Each front wheel of a toy car turns with a pin that runs in a plastic steering knuckle. Two are needed per car, 100,000 a year.

Distances run outward from the knuckle's inner face, in mm.
- The knuckle's bore is 5.2 to 5.5 across and 14 long. Its inner end is a round face 7.4 across.
- The wheel's hub starts at 14.4. Its bore clears a 5 mm pin down to 29.8. From there to 39.8 it is 4.94 across, and the pin must hold the wheel in that length.
- A steering rod moves past 5 above the pin's axis, just behind the knuckle.
- Worst load: 80 N upward on the wheel, at 37.
- A child may pull the wheel outward with 90 N.
- Dry indoor use; the pin must not rust in a damp cupboard.

The load bends the pin most where it leaves the knuckle: 80 x 23 = 1,840 N mm. On a 5 mm shank, with a section modulus of 12.3 mm³, that is 150 MPa, which headed low-carbon steel takes.

At 100,000 a year a pin with a head is a cold-heading job: wire is cut and the head upset, with hardly any waste. Turning would cut most of an 8 mm bar away.

The shank is 40 mm long, which reaches the end of the wheel's seat and leaves 0.2 mm of play under the head. The head is 8 mm across and 1.6 mm thick. It covers the knuckle's 7.4 mm face and stays 1 mm below the steering rod. A 90 N pull presses on that face with about 5 MPa. The corner under the head has a radius of 0.1 mm at most, which is the gap around the shank where the bore is 5.2 mm across. With a radius of 0.3 mm, that corner would meet the bore's rim 0.08 mm before the head meets the face. If the pin lies to one side of the bore, the pull slides it to the middle.

The tip is tapered over 0.6 mm to enter the hub. After heading, the last 10 mm is knurled to grip the plastic, and the pin is zinc plated against rust. The knurl, which the model leaves out, is 5.15 mm across with its plating, so that it still passes the knuckle's 5.2 mm bore.

The model, in build123d:

```python
"""Stub pin. z = 0 is the underside of the head, 0.2 mm inward of the knuckle's inner face; the shank points outward, to -z."""

import math
from functools import cache
from build123d import *

ADD = Mode.ADD


def outline(*corners):
    """A sketch through corners (u, v) or (u, v, radius). It can be drawn inset."""
    def sketch(inset=0.0):
        points = [Vector(c[0], c[1]) for c in corners]
        sense = math.copysign(1, sum(a.cross(b).Z for a, b in zip(points, points[1:] + points[:1])))
        stops = []
        for k, corner in enumerate(corners):
            a, b = (points[k] - points[k - 1]).normalized(), (points[(k + 1) % len(points)] - points[k]).normalized()
            at = points[k] + Vector(-a.Y - b.Y, a.X + b.X) * (sense * inset / (1 + a.dot(b)))
            if len(corner) == 2:
                stops.append([at])
                continue
            radius = max(corner[2] - inset * math.copysign(1, sense * a.cross(b).Z), 0.1)
            half = math.radians(a.get_angle(b)) / 2
            stops.append([at - a * radius * math.tan(half), at + (b - a).normalized() * radius * (1 / math.cos(half) - 1), at + b * radius * math.tan(half)])
        return joined(stops)
    return sketch


def joined(stops):
    edges = []
    for stop, following in zip(stops, stops[1:] + stops[:1]):
        edges += [Edge.make_three_point_arc(*stop)] if len(stop) == 3 else []
        edges.append(Edge.make_line(stop[-1], following[0]))
    return Face(Wire(edges))


def turned(*corners, axis="z", mode=ADD):
    """Revolves a section (radius, height) about z, or (radius, y) about y."""
    face = outline(*corners)()
    revolve(Plane.XZ * face if axis == "z" else face, Axis.Z if axis == "z" else Axis.Y, mode=mode)


STUB_PIN = dict(d=5, length=40, head_d=8, head_h=1.6)  # its knurl lies under the middle of the tyre


@cache
def make_headed_pin(d, length, head_d, head_h):
    r = d / 2
    with BuildPart() as pin:
        turned((0, head_h), (head_d / 2, head_h, 0.5), (head_d / 2, 0, 0.3), (r, 0, 0.1), (r, 0.6 - length), (r - 0.35, -length), (0, -length))  # the radius under the head is 0.1 at most, to clear the rim of a 5.2 bore
    return pin.part


result = make_headed_pin(**STUB_PIN)
```
